A wound closing spring is held by a catch that rests on a small shaft; turning the shaft closes the breaker. Distances count from the middle between two plates, and angles are seen from the front, at rest.
- Two 10 mm bushes lie 29 to 36 mm in front and behind.
- The catch lies 42 to 50 mm behind. Its tip swings down at 51.4 mm radius about an axis 52 mm to the left, and presses with 123 N.
- It must be free after 15 degrees clockwise and fully clear after 25.
- A flag with a level 7 mm square hole lies 63 to 67 mm in front.
- A lock-out cam, bore 10 mm, is centred 24.8 mm in front. Its 3 mm cross pin points 50 degrees up from the right.
- The shaft goes in from the front, through bushes and cam, and must stay in place.
- 10,000 closings; 600 shafts a year.

A half-round shaft lets a small turn release a strong spring. The last 9 mm are milled down to the centre line. At rest that flat stands 25 degrees short of upright, so the catch sits on the round with about 1.3 mm of overlap. After about 15 degrees the edge passes the tip, and at 25 degrees the tip clears the flat by 0.6 mm.

Strength isn't the limit. The weakest place, a clip groove of 8 mm diameter beside the rear bush, sees 123 x 9.9 / 50 = 24 MPa. Wear of the catch's edge is, so the shaft is 42CrMo4, induction-hardened there.

One 10 mm diameter runs from the rear end to the flag. So the shaft slides through both bushes and the cam, and can be ground centreless. A 7 mm square is about the largest that fits, at 9.9 mm over its corners. An M6 thread in front of it clamps the flag, and clips outside both bushes hold the shaft endways.

CAD program (build123d, mm):

```python
"""Closing half shaft.

z runs to the front from the middle between the plates, x to the right and y up.
The shaft is drawn turned 25 degrees clockwise from rest, so that its flat stands upright and faces -x.
"""

from math import cos, radians, sin, tan
from build123d import *

def polar(radius, angle):
    return Vector(radius * cos(radians(angle)), radius * sin(radians(angle)))


RUN = 0.06  # play of a running fit, off the shaft
CHASSIS_T = 5
CHASSIS_IN = 30
CHASSIS_OUT = CHASSIS_IN + CHASSIS_T
SMALL_FLANGE = (18, 1)
SPRING_CRANK_Y = (42, 50)
HALF_D = 10
HALF_TURN = 25
HALF_FRONT = -67
HALF_THREAD = (6, 10)
CLOSE_FLAT_Y = (SPRING_CRANK_Y[0] - 1, SPRING_CRANK_Y[1])
FLAG_T = 4
FLAG_SQUARE = 7
FLAG_Y = HALF_FRONT + FLAG_T
LOCKOUT_CAM_Y = -24.8
LOCKOUT_PIN_D = 3
LOCKOUT_PIN_ANGLE = 50


def outline(*corners):
    """A face through corners (x, y) or (x, y, radius)."""
    corners = [(*c, 0)[:3] for c in corners]
    points = [Vector(x, y) for x, y, _ in corners]
    ends, edges = [], []
    for k, (p, (_, _, radius)) in enumerate(zip(points, corners)):
        back, on = (points[k - 1] - p).normalized(), (points[(k + 1) % len(points)] - p).normalized()
        half = radians(back.get_angle(on)) / 2
        reach = radius / tan(half)
        ends.append((p + back * reach, p + (back + on).normalized() * (radius / sin(half) - radius) if radius else None, p + on * reach))
    for (start, middle, end), (following, _, _) in zip(ends, ends[1:] + ends[:1]):
        if middle is not None:
            edges.append(Edge.make_three_point_arc(start, middle, end))
        if (following - end).length > 1e-5:
            edges.append(Edge.make_line(end, following))
    face = Face(Wire(edges))
    return face if face.normal_at().Z > 0 else -face


def profile(*corners):
    """The half section (r, z) of a round piece."""
    return Plane.XZ * outline(*corners)


def steps(start, *lengths, bore=0, edge=0.5):
    """The half section of a shaft from z = start, each length as (diameter, z of its end), with both ends chamfered."""
    corners, z = [], start
    for d, end in lengths:
        corners += [(d / 2, z), (d / 2, end)]
        z = end
    (first, _), (last, _), way = corners[0], corners[-1], 1 if z > start else -1
    if edge:
        corners = [(first - edge, start), (first, start + way * edge), *corners[1:-1], (last, z - way * edge), (last - edge, z)]
    return profile((bore / 2, start), *corners, (bore / 2, z))


def cross_drill(d, z, angle=0):
    """A hole across the z axis."""
    with Locations(Plane((0, 0, z), z_dir=polar(1, angle))):
        Hole(d / 2)


def flats(across, start, end, count=4, angle=0):
    """Flats milled on a shaft: two, a square or a hexagon."""
    with Locations((0, 0, (start + end) / 2)), PolarLocations(across / 2 + 10, count, angle):
        Box(20, 60, abs(end - start), mode=Mode.SUBTRACT)


def half_shaft(end, turn):
    """The turned shaft with its clip grooves and the flag's square, before the catch's flat and the cross hole are cut."""
    d, clip, face = HALF_D - RUN, CHASSIS_OUT + SMALL_FLANGE[1] + 0.1, -HALF_FRONT - 0.2
    with BuildPart() as shaft:
        revolve(steps(-end, (d, -clip - 1.05), (8, -clip), (d, clip), (8, clip + 1.05), (d, face), (HALF_THREAD[0], face + HALF_THREAD[1])))
        flats(FLAG_SQUARE, -FLAG_Y, face, angle=-turn)
    return shaft.part


with BuildPart() as shaft:
    add(half_shaft(SPRING_CRANK_Y[1], HALF_TURN))
    flats(0, -CLOSE_FLAT_Y[1], -CLOSE_FLAT_Y[0], count=1, angle=180)
    cross_drill(LOCKOUT_PIN_D, -LOCKOUT_CAM_Y, LOCKOUT_PIN_ANGLE - HALF_TURN)

result = shaft.part
```
